- Carries the turning of a pipette's volume knob to its figure counter, geared up five to one.
- Heights are from the top of the chassis shelf on which it runs. Its fixed steel axle is 1.3 mm thick, with a head at 8.45 mm.
- Input: the knob sleeve's gear, on an axis 9.5 mm away. It has 30 teeth, module 0.5, 20°, profile shift −0.4, and lies from 1.25 to 4.25 mm. It rises 2 mm when the knob is unlocked and must stay in mesh.
- Above that gear the sleeve narrows to 9.6 mm across, up to a flange at 8.65 mm.
- Output: a 12-tooth gear of module 0.5, 7 mm away, toothed from 4.65 to 8.35 mm. It rises 1.8 mm during calibration and also stays in mesh. An 8 mm skirt lies under its teeth.
- About 71 turns over the full range, against the counter's drag only.
- Steam at 121 °C; 10,000 a year.

Both neighbours slide along their axes, so this gear stays put and its teeth are placed to cover their travel.

**Ratio.** Eight teeth take the drive and sixteen pass it on: 30/8 × 16/12 = 5.

**Small gear, 6.6 mm long.** The sleeve's gear sweeps from 1.25 to 6.25 mm as the knob lifts, and finds teeth all the way.

**Large gear, 1.7 mm thick, at the top.** It is 8.9 mm across, so it would foul the sleeve's gear at the same height. Here it clears the lifted gear by 0.4 mm and turns in the sleeve's waist with 0.25 mm to spare.

**Shifted teeth.** Eight standard teeth would be undercut. A shift of +0.4 matches the sleeve's −0.4, keeps the centres at 9.5 mm and raises the root to 3.15 mm. That leaves 0.87 mm round the 1.4 mm bore, instead of 0.67 mm.

It is injection moulded in one piece, so the two gears cannot slip on each other. PEEK keeps these fine teeth stiff through the steriliser.

The model, in CadQuery:

```python
"""Idler gear. Its underside is at z = 0, which lies 0.05 mm above the top of the chassis shelf."""

from math import acos, cos, degrees, pi, radians, sin, tan
import cadquery as cq

MODULE = 0.5
DRIVE_TEETH = 30
IDLER_TEETH = 16
WHEEL_TEETH = 20
PINION_TEETH = 8
SHIFT = 0.4
COUNTER = cq.Vector(12.5, 0)
DRIVE_CENTRES, CARRY_CENTRES = MODULE * (DRIVE_TEETH + PINION_TEETH) / 2, MODULE * (WHEEL_TEETH + PINION_TEETH) / 2
DRIVE_ANGLE = degrees(acos((COUNTER.x ** 2 + DRIVE_CENTRES ** 2 - CARRY_CENTRES ** 2) / (2 * COUNTER.x * DRIVE_CENTRES)))
PINIONS = cq.Vector(DRIVE_CENTRES * cos(radians(DRIVE_ANGLE)), DRIVE_CENTRES * sin(radians(DRIVE_ANGLE)))
PINION_ANGLE = degrees((PINIONS - COUNTER).getAngle(COUNTER))
READING = [0, 0, 4, 0]  # one figure for each wheel of the counter below the shelf; only their number matters here
WHEEL_Z = 35.5
WHEEL_H = 6
SHELF_Z, SHELF_T = WHEEL_Z + len(READING) * WHEEL_H + 0.25, 1.8
CLUTCH_Z = SHELF_Z + SHELF_T + 0.05
GEAR_Z = 64.4
GEAR_H = 5.5
IDLER_H, IDLER_T = GEAR_Z + GEAR_H - CLUTCH_Z, 1.7
AXLE_Z = WHEEL_Z - SHELF_T
PINION_STEPS = [(1, CLUTCH_Z - AXLE_Z), (1.3, CLUTCH_Z + IDLER_H + 0.1 - AXLE_Z), (2, CLUTCH_Z + IDLER_H + 0.7 - AXLE_Z)]


def gear(teeth, addendum=1.0, shift=0, gap_at=0, thin=0.07):
    """A 20 degree involute outline with a gap at that angle; thin: backlash."""
    pitch = MODULE * teeth / 2
    base, root, tip = pitch * cos(radians(20)), pitch + (shift - 1.25) * MODULE, pitch + (shift + addendum) * MODULE
    involute = lambda r: tan(acos(base / r)) - acos(base / r)
    half = lambda r: ((pi / 2 + 2 * shift * tan(radians(20))) * MODULE - thin) / (2 * pitch) + involute(pitch) - involute(max(r, base))
    polar = lambda r, angle: (r * cos(angle), r * sin(angle))
    middle = (base + tip) / 2
    step = 2 * pi / teeth
    first = radians(gap_at) + step / 2

    outline = cq.Workplane("XY").moveTo(*polar(root, first - half(root)))
    for k in range(teeth):
        a = first + k * step
        outline = (
            outline
            .lineTo(*polar(base, a - half(base)))
            .threePointArc(polar(middle, a - half(middle)), polar(tip, a - half(tip)))
            .lineTo(*polar(tip, a + half(tip)))
            .threePointArc(polar(middle, a + half(middle)), polar(base, a + half(base)))
            .lineTo(*polar(root, a + half(root)))
            .threePointArc(polar(root, a + step / 2), polar(root, a + step - half(root)))
        )
    return outline.close()


pinion = gear(PINION_TEETH, 0.8, shift=SHIFT, gap_at=DRIVE_ANGLE + 180 / PINION_TEETH).extrude(IDLER_H - IDLER_T)
idler = (
    gear(IDLER_TEETH, 0.9, gap_at=PINION_ANGLE + 180 / IDLER_TEETH)
    .extrude(IDLER_T)
    .translate((0, 0, IDLER_H - IDLER_T))
)

result = pinion.union(idler).faces(">Z").workplane().hole(PINION_STEPS[1][0] + 0.1)
```
